Before a print, the cook turns a syringe's lead screw by hand until paste shows at the nozzle. Design the knob for the screw's upper end.

Datum: the screw's axis and its top end, z upwards.

- Screw: 8 mm, 2 mm lead, with a flat 3.3 mm from the axis over its top 26 mm.
- Torque: about 0.27 N m, for 280 N on the plunger. The motor also spins the knob, at up to 4 turns a second.
- Up to z = -14.5, a rail end and stops stand 12.5 mm from the axis.
- The plunger's pusher rises to z = -26 round the screw, and to z = -22.5 from 10 mm in front of it.
- The pusher's rail block rises with it to z = -22.5, 9.3 mm from the axis on the rail's side. Opposite, a switch stands 11.6 mm from the axis up to z = -24.
- A second, equal screw turns 52 mm to the side; another knob's edge is 29 mm in front.
- Wet, greasy fingers. The height on the screw should be adjustable.
- Two a printer, 240 a year.

Greasy fingers have to put in 0.27 N m. At 38 mm across that is 14 N at the rim, and the neighbouring screw's knob still has 14 mm of air. Twelve upright fins, about 3 mm thick round a 22 mm core, give a grip that doesn't depend on friction alone.

The lower end has to pass the rail's end, the stops, the switch and the raised rail block, so the ball stands on a neck 16 mm across. The block is the nearest, 1.3 mm from the neck. The knob can go down to 25 mm below the screw's end, 1 mm above the pusher.

The torque goes through the flat: the bore is 8.3 mm with a flat at 3.45 mm, 26 mm deep. A set screw in a brass M3 insert, 4.5 mm above the bottom, presses on the screw's flat and fixes the height. Nylon threads would give way under a set screw.

Deep fins and a D-shaped bore come free of tooling in sintered PA12, which pays at 240 a year.

CAD program (FreeCAD, mm):

```python
"""Priming knob. Turns the lead screw by hand, through the flat in its bore; a set screw holds it at any height.

The origin is on the screw's axis at the knob's lower end, which is 25 below the screw's top end at the lowest setting.
"""

import FreeCAD as App
import Part
from FreeCAD import Vector

LEFT = Vector(-1, 0, 0)
CLEARANCE = {2.5: 2.9, 3: 3.4, 4: 4.5, 5: 5.5}
INSERT_D, INSERT_L = 4, 4  # M3 heat-set insert
SCREW_D = 8
SCREW_FLAT = 3.3
PRIMING_KNOB = (38, 38, 16)
FINS = 12
KNOB_BORE = 26
KNOB_SCREW_Z = 4.5


def knob_body(across, high, neck, core):
    """A ball on a neck, cut into upright fins."""
    r, widest = across / 2, high * 0.62
    neck_top = Vector(neck / 2, 0, high * 0.16)
    top_edge = Vector(r * 0.3, 0, high)
    outline = Part.makePolygon([top_edge, Vector(0, 0, high), Vector(0, 0, 0), Vector(neck / 2, 0, 0), neck_top])
    curve = Part.BSplineCurve()
    curve.interpolate(
        Points=[neck_top, Vector(neck / 2 + r * 0.2, 0, high * 0.3), Vector(r, 0, widest + 1), top_edge],
        InitialTangent=Vector(0, 0, 1),
        FinalTangent=Vector(-1, 0, 0),
    )
    profile = Part.Face(Part.Wire(outline.Edges + [curve.toShape()]))
    ball = profile.revolve(Vector(0, 0, 0), Vector(0, 0, 1), 360)

    # Each fin starts just inside the core
    start, thick = core / 2 - 2, across / 12
    fin = Part.makeBox(r + 2 - start, thick, high + 1, Vector(start, -thick / 2, 0))
    fins = Part.makeCylinder(core / 2, high + 1).multiFuse(
        [fin.rotated(Vector(0, 0, 0), Vector(0, 0, 1), i * 360 / FINS) for i in range(FINS)]
    ).removeSplitter()
    fins = fins.rotated(Vector(0, 0, 0), Vector(0, 0, 1), 180 / FINS)
    return ball.common(fins)


body = knob_body(*PRIMING_KNOB, core=PRIMING_KNOB[2] + 6)

bore = Part.makeCylinder(SCREW_D / 2 + 0.15, KNOB_BORE)
bore = bore.cut(Part.makeBox(SCREW_D, 2 * SCREW_D, KNOB_BORE + 2, Vector(SCREW_FLAT + 0.15, -SCREW_D, -1)))

pocket = Part.makeCylinder(INSERT_D / 2, INSERT_L + 1, Vector(PRIMING_KNOB[2] / 2 + 1, 0, KNOB_SCREW_Z), LEFT)
set_screw = Part.makeCylinder(CLEARANCE[3] / 2, PRIMING_KNOB[2] / 2, Vector(PRIMING_KNOB[2] / 2, 0, KNOB_SCREW_Z), LEFT)

result = body.cut(bore).cut(pocket).cut(set_screw)
Part.show(result)
```
